In the level leg of a 630 A busway elbow, one side member presses on a stack of copper bars, draws off their heat and holds the top and bottom covers. Datum: duct centre line at the open end; x across, y along, z up.
- Stack: face at x = -11.9 ±0.4, 66.2 mm high. The bare earth bar is outermost, with an M8 stud pointing outward at y = 98, z = 0.
- Covers: inner faces at z = ±35.8, side walls at x = -72. They are fixed from outside once the stack has been pressed, wherever this part then stands.
- Sponge strips 35 mm wide run centrally between bar edges and covers.
- M8 screws pass outward at x = -59.5, y = 20, top and bottom, with heads inside. They enter metal blocks that span the duct, and so earth the opposite side member through this one. M12 rods pass at y = 75.
- The upright leg's member meets it at 45° through y = 170, z = 0, and is TIG-welded to it there, with the seam dressed flush.
- Fault force: 49 N per mm of length, outward.
- 1,500 a year.

An extruded 6063-T6 channel, open to the outside, gives a flat web for the stack and two flanges that carry heat away and leave room for the screw heads. The web is 3 mm thick and the flanges 2.5 mm. They reach x = -71, which leaves 1 mm to the covers' walls.

A rebate at each corner, 2.7 mm deep and out to x = -17, takes the edge of a sponge strip.

The part has to follow the stack, so it gets no rivet holes. Self-piercing rivets come through the covers and spread in the flanges, four below and two above. Each raises an 8.5 mm ring on the unbroken back. The M8 screws get 10 mm holes, which allow 1 mm either way. The stud has a 9 mm hole and the hanger rods 15 mm.

The profile is sawn, drilled, welded to the upright leg's member and only then powder coated, with the web left bare where the earth bar lies. The flanges are left bare inside where the washers of the M8 screws bear, since powder there would break the earth path to the opposite member.

CAD program (FreeCAD, mm):

```python
"""Left level channel. Each rivet spreads in the flange, and raises a ring on its unbroken back."""

from math import radians, tan

import FreeCAD as App
import Part
from FreeCAD import Vector

BAR_W, BAR_T = 65, 4  # half-hard copper; each bar bends on an inside radius of its thickness
EARTH_T = 2.5
FILM = 0.6  # four layers of 125 um polyester with their adhesive
LINER_T = 0.25
STUD_HOLE = 9
STUD_Y = 98
WRAPPED = BAR_T + 2 * FILM
STACK = EARTH_T + 4 * WRAPPED + 2 * LINER_T
STACK_EDGE = BAR_W / 2 + FILM
WIDTH, HEIGHT = 150, 130
LEVEL, UPRIGHT = 170, 240
WALL, WEB = 3, 2.5
SEAL_GAP = 2.7  # between stack and cover
CHANNEL_H = 2 * (STACK_EDGE + SEAL_GAP)
LIP_PLAY = 1
PROFILE_R = 0.5
SCREW_X = 59.5
HANGER_D = 15
HANGER_Y = 75
RIVET_D = 5.3
RIVET_HEAD = 8
RIVET_CONE = 120
RIVET_BORE, RIVET_FLARE, RIVET_DEPTH = 3.2, 6.5, 5.2  # the skirt of a self-piercing rivet as set
BUTTON_D, BUTTON_EYE, BUTTON_H = 8.5, 4, 0.7  # the ring that it raises in the riveter's die
RIVET_X, RIVET_ROWS, BACK_RIVET_ROWS = 36, (28, HANGER_Y, 120, 165), (28, 100, 172, 244)
SEAT = CHANNEL_H / 2  # where a cover lies on the channels
DECK = SEAT + WEB  # the cover's outer face
BLOCK_L = 40
CHANNEL_HOLE = 10  # ISO 273 coarse, so that the channels can follow the stack
PLATE_FOOT_X = 17
REBATE_X = PLATE_FOOT_X  # the rebates grip both edges of the seal


def channel_section(hand):
    """The web bears on the stack; a rebate at each corner takes the edge of a seal."""
    web, tip = STACK / 2, WIDTH / 2 - WALL - LIP_PLAY
    half = [(web + WALL, STACK_EDGE - WEB), (REBATE_X + WALL, STACK_EDGE - WEB),
            (REBATE_X + WALL, SEAT - WEB), (tip, SEAT - WEB), (tip, SEAT), (REBATE_X, SEAT),
            (REBATE_X, STACK_EDGE), (web, STACK_EDGE)]
    outline = half + [(x, -z) for x, z in reversed(half)]
    points = [Vector(hand * x, 0, z) for x, z in outline]
    return Part.Face(Part.makePolygon(points + points[:1]))


def hole_row(screw_hole):
    """The holes (y, diameter) that a cover and a channel flange share."""
    return [(BLOCK_L / 2, screw_hole), (HANGER_Y, HANGER_D)]


def rivet_row(leg, side, hand):
    """The rivets' heads in a row on one side of a cover."""
    rows = BACK_RIVET_ROWS if (leg, side) == (UPRIGHT, -1) else RIVET_ROWS
    return [App.Placement(Vector(hand * RIVET_X, y, side * DECK), App.Rotation(Vector(0, 1, 0), 90 - 90 * side))
            for y in rows if y < leg - side * SEAT - 2 * RIVET_HEAD]


def mitred(section, leg):
    """A profile with its square end at y = 0 and its mitre at the elbow."""
    profile = section.extrude(Vector(0, leg + HEIGHT, 0))
    # only the lengthwise edges are longer than the leg
    profile = profile.makeFillet(PROFILE_R, [e for e in profile.Edges if e.Length > leg])
    size = 2 * HEIGHT
    waste = Part.Face(Part.makePolygon([
        Vector(-WIDTH, leg - size, size), Vector(-WIDTH, leg + size, -size),
        Vector(-WIDTH, leg + size, size), Vector(-WIDTH, leg - size, size)]))
    return profile.cut(waste.extrude(Vector(2 * WIDTH, 0, 0)))


def channel_blank(leg, hand, earthed):
    """Before riveting: it has no rivet holes, so the stack alone sets its place."""
    channel = mitred(channel_section(hand), leg)
    for y, d in hole_row(CHANNEL_HOLE):
        channel = channel.cut(Part.makeCylinder(d / 2, CHANNEL_H, Vector(hand * SCREW_X, y, -SEAT)))
    if earthed:
        channel = channel.cut(Part.makeCylinder(STUD_HOLE / 2, WALL, Vector(hand * STACK / 2, STUD_Y, 0),
                                                Vector(hand, 0, 0)))
    return channel


def make_rivet():
    """A countersunk self-piercing rivet: it passes the cover's hole, and its skirt spreads in the channel."""
    shank, head, flare = RIVET_D / 2, RIVET_HEAD / 2, RIVET_FLARE / 2
    outline = [(0, 0), (0, -WEB), (RIVET_BORE / 2, -WEB), (flare - 0.4, -RIVET_DEPTH), (flare, -RIVET_DEPTH), (shank, -WEB),
               (shank, (shank - head) / tan(radians(RIVET_CONE / 2))), (head, 0)]
    points = [Vector(x, 0, z) for x, z in outline]
    face = Part.Face(Part.makePolygon(points + points[:1]))
    return face.revolve(Vector(0, 0, 0), Vector(0, 0, 1), 360)


leg = LEVEL
hand = -1
earthed = True

rivet = make_rivet()
button_base = Vector(0, 0, -2 * WEB - BUTTON_H)
button = Part.makeCylinder(BUTTON_D / 2, BUTTON_H, button_base).cut(
    Part.makeCylinder(BUTTON_EYE / 2, BUTTON_H, button_base))

places = [p.toMatrix() for p in rivet_row(leg, -1, hand) + rivet_row(leg, 1, hand)]
channel = channel_blank(leg, hand, earthed)
channel = channel.fuse([button.transformed(m) for m in places]).removeSplitter()
channel = channel.cut([rivet.transformed(m) for m in places])

result = channel
Part.show(result)
```
